The left arm of a wearable lifting aid hangs from a linkage by this part, which joins two hinges at right angles. Take the lower hinge's centre as datum, with x outward, y rearward and z up.

Lower hinge: its axis is y. Its eye carries the arm on a foot that reaches 27 mm inward and 18 up and down, and turns 30 degrees up and 80 down. Upper hinge: its axis is z, at x −30 and z 60. Its link leaves straight rearward and turns 115 degrees outward and 90 inward.

Both eyes are 32 mm high, or 33.7 over their washers, with horns out to a radius of 21. Each turns on a 15 mm pin. A 6 mm stop pin, 18.5 from the axis, runs between its horns: above the lower axis, and ahead of the upper one. The peak moment is 80 N m, about x. Ten a year, and ten mirrored.

Each eye needs a cheek on both sides, so the part is two forks milled from one block of 7075-T6; a bolted joint between them would have to carry the full 80 N m. Both gaps are 34 mm, which leaves 0.3 mm of end play, between cheeks 7 mm thick. Each fork's holes are reamed in line before its gap is opened, while the cheeks can't spring.

The upper fork opens rearward, where its link comes in, and a post ahead of the eye joins its cheeks. At the peak the upper cheek takes 80 / 0.041 = 1.95 kN, 37.5 mm above the post's foot. That gives 73 N m on a section 45 mm wide and 11 thick, about 80 MPa. The post narrows towards the top, as the moment does.

The lower fork opens downward. Its inner edge slopes up from 29 to 36 mm, so the corner of the arm's foot clears the slope by about 4 mm when raised 30 degrees. The tightest place is the root of the gap: the foot's two ends clear its 5.5 mm corner radii by only about 0.4 mm, or 0.3 with the end play taken up, so these radii mustn't be made larger. The stop pins sit in both cheeks, at the root of each gap.

CAD program (CadQuery, mm):

```python
"""Knuckle left."""

import math
import cadquery as cq

KNUCKLE_OUT, KNUCKLE_DROP = 30, 60  # swing axis to abduction axis
LEAD_IN = 0.3
PIN_D = 15
FORK_R, FORK_H, FORK_GAP, FORK_DEPTH = 14, 48, 34, 24
DOWEL_D = 6
DOWEL_R = 18.5
POST_T, POST_W, POST_BEVEL, KNUCKLE_THROAT = 11, 22, 8, 29


def polar(radius, angle):
    return radius * math.cos(math.radians(angle)), radius * math.sin(math.radians(angle))


def about(width, middle=0):
    return middle - width / 2, middle + width / 2


def open_fork(body, plane, depth=FORK_DEPTH):
    """A fork's gap with a lead-in at its mouth, and the holes for pin and dowel; the plane's z lies along the pin, its x toward the root."""
    gap = (
        cq.Workplane("XY")
        .box(depth + 30, 120, FORK_GAP)
        .edges("|Y")
        .fillet(5.5)
        .translate(((depth - 30) / 2, 0, 0))
    )
    flare = [(-30, FORK_GAP / 2 + 1.25), (-FORK_R - 1, FORK_GAP / 2 + 1.25), (4 - FORK_R, FORK_GAP / 2)]
    mouth = (
        cq.Workplane("XZ")
        .polyline(flare + [(x, -y) for x, y in flare[::-1]])
        .close()
        .extrude(FORK_H, both=True)
    )
    r, end = PIN_D / 2, FORK_H / 2
    pin = (
        cq.Workplane("XZ")
        .polyline([
            (0, -FORK_H), (r + LEAD_IN, -FORK_H), (r + LEAD_IN, -end), (r, LEAD_IN - end),
            (r, end - LEAD_IN), (r + LEAD_IN, end), (r + LEAD_IN, FORK_H), (0, FORK_H),
        ])
        .close()
        .revolve(360, (0, 0), (0, 1))
    )
    dowel = cq.Workplane("XY").center(DOWEL_R, 0).circle(DOWEL_D / 2).extrude(FORK_H, both=True)
    for tool in (gap, mouth, pin, dowel):
        body = body.cut(cq.Workplane(obj=tool.val().moved(cq.Location(plane))))
    return body


def make_knuckle():
    """Two forks at right angles: the swing hinge's opens rearward, and the abduction hinge's, about y, hangs beside it."""
    (foot, top), floor = about(FORK_H, KNUCKLE_DROP), about(FORK_GAP, KNUCKLE_DROP)[0]
    roof = floor + FORK_GAP
    (inner, outer), post, front = about(2 * FORK_R, -KNUCKLE_OUT), about(POST_W, -KNUCKLE_OUT), -FORK_DEPTH - POST_T

    def nose(angle):
        x, y = polar(FORK_R, angle)
        return x - KNUCKLE_OUT, y

    side = (
        cq.Workplane("XZ")
        .polyline([
            (FORK_R, 0), (FORK_R, floor - 10), (4, floor), (outer, roof - 10), (outer, top), (inner, top),
            (inner, foot), (outer, foot), (-8, KNUCKLE_THROAT), polar(FORK_R, 168),
        ])
        .threePointArc((0, -FORK_R), (FORK_R, 0))
        .close()
        .extrude(FORK_H, both=True)
        .edges("|Y")
        .edges(cq.selectors.BoxSelector((outer - 2, -1, KNUCKLE_THROAT - 2), (6, 1, roof - 8)))
        .fillet(6.5)
    )
    plan = (
        cq.Workplane("XY")
        .polyline([
            nose(185), (post[0], front), (3, front), (FORK_R, -FORK_H / 2), (FORK_R, FORK_H / 2),
            (-FORK_R, FORK_H / 2), nose(118),
        ])
        .threePointArc(nose(150), nose(185))
        .close()
        .extrude(top, both=True)
    )
    body = side.intersect(plan)

    # the upper cheek's round end
    cheek = (
        cq.Workplane("XY")
        .box(60, 40, FORK_H, centered=(True, False, False))
        .cut(cq.Workplane("XY").circle(FORK_R).extrude(FORK_H))
        .translate((-KNUCKLE_OUT, 0, floor + 1))
    )
    body = body.cut(cheek)

    y0, y1, z0, z1 = front - 10, -FORK_H / 2, -30, KNUCKLE_THROAT
    throat = (
        cq.Workplane("XY")
        .box(120, y1 - y0, z1 - z0)
        .edges("|X")
        .fillet(5.5)
        .translate((0, (y0 + y1) / 2, (z0 + z1) / 2))
    )
    bevel = (
        cq.Workplane("YZ")
        .polyline([(front, top - 2 * POST_BEVEL), (front + POST_BEVEL, top), (front, top)])
        .close()
        .extrude(60, both=True)
    )
    body = body.cut(throat).cut(bevel)

    body = open_fork(body, cq.Plane((0, 0, 0), xDir=(0, 0, 1), normal=(0, 1, 0)), KNUCKLE_THROAT)
    return open_fork(body, cq.Plane((-KNUCKLE_OUT, 0, KNUCKLE_DROP), xDir=(0, -1, 0), normal=(0, 0, 1)))


result = make_knuckle()
```
